At one end of a cable heater's tray lies the splice between heating cable and supply lead. It needs its own cover, against tools and falling dirt.

Sizes are in mm from the outer face of the main cover's flange, which stands 1.21 beyond the tray's far end, and from the tray's middle line and underside:

- Space to close: x 806 to 870, 360 wide. The tray's edges are at height 22.79, its floor top at 1.52.
- The main cover ends at x 805.2, its top at height 24; the two should lie level.
- Fixing: 3 mm rivets at x 816, y +-172.
- The splice is 14 wide, centred on x 825, with its top at height 22.
- The heating cable enters across the seam at about y 143, 6 wide and 12 high.
- On half of the covers a rating plate is riveted on top at x 835, y 77.5 and 163.5, with 3 mm rivets.
- Salt air, and hands leaning on the seam.
- 600 a year.

A strip 64 x 360 mm of 1.21 mm 316L does this, laser-cut, folded once and passivated. The thickness brings its top level with the main cover. There are no air holes, since the job is to shield the splice.

Only two rivets hold the strip, 344 mm apart beside the seam, so a flat edge between them would sag under a hand. I fold that edge down 22 mm, to 0.5 mm above the tray's floor. The fold runs from y -165 to 120. It stops there because the cable comes through at about y 143. A relief 2 mm wide at the lower end of the fold and the open stretch at the other let the brake fold it cleanly.

The fixing holes are 3.8 mm for tolerance. The plate's rivets get a closer 3.1 mm, because their tails spread against this sheet. The opposite edge simply rests on the tray's end wall.

CAD program (OpenSCAD, mm):

```openscad
// End cover.

$fn = 96;

THIN = 1.21;
RELIEF = 0.8;
RELIEF_W = 2;
PANEL_L = 870;
PANEL_W = 360;
PANEL_H = 24;
WALL_H = PANEL_H - THIN;
SEAM_X = 806;
PARTITION_Y = [-165, 120];  // both covers fold down at the seam, beside the cable
PARTITION_H = 22;
NOTCH_Y = [PARTITION_Y[0] - RELIEF_W, 160];
NOTCH_DEPTH = 2 * THIN + RELIEF;
RIVET_HOLE = 3.1;
RIVET_Y = 172;
SEAM_RIVET = 10;
HEAD_HOLE = 3.8;  // under a rivet's head, where it takes up the bends' tolerance
STRIP_RIVETS = [for (s = [-1, 1]) [SEAM_X + SEAM_RIVET, s * RIVET_Y]];
PLATE_AT = [835, 120.5];
PLATE_HOLES = [-43, 43];
PLATE_RIVETS = [for (y = PLATE_HOLES) PLATE_AT + [0, y]];
eps = 0.01;

function arc(centre, r, angles) =
    [for (a = angles) centre + r * [cos(a), sin(a)]];

// Section of a sheet bent from a wall of height h into a flat of length l.
module folded(t, h, l) {
    bend = [2 * t, h - 2 * t];
    step = 3.75;
    polygon(concat(
        [[0, 0]],
        arc(bend, 2 * t, [180:-step:90]),
        [[l, h], [l, h - t]],
        arc(bend, t, [90:step:180]),
        [[t, 0]]
    ));
}

// The cut-back of a cover's edge along its partition and over the cable.
module seam_notch(x) {
    translate([x - NOTCH_DEPTH, NOTCH_Y[0]])
        square([2 * NOTCH_DEPTH, NOTCH_Y[1] - NOTCH_Y[0]]);
}

// A cover's edge at x, folded down to the tray's floor.
module partition(x) {
    translate([x, PARTITION_Y[1], PANEL_H - PARTITION_H])
        rotate([90, 0, 0])
            linear_extrude(PARTITION_Y[1] - PARTITION_Y[0])
                folded(THIN, PARTITION_H, NOTCH_DEPTH + eps);
}

module cover() {
    translate([0, 0, WALL_H])
        linear_extrude(THIN)
            difference() {
                translate([SEAM_X, -PANEL_W / 2])
                    square([PANEL_L - SEAM_X, PANEL_W]);
                seam_notch(SEAM_X);
                for (p = STRIP_RIVETS)
                    translate(p) circle(d = HEAD_HOLE);
                for (p = PLATE_RIVETS)
                    translate(p) circle(d = RIVET_HOLE);
            }
    partition(SEAM_X);
}

cover();
```
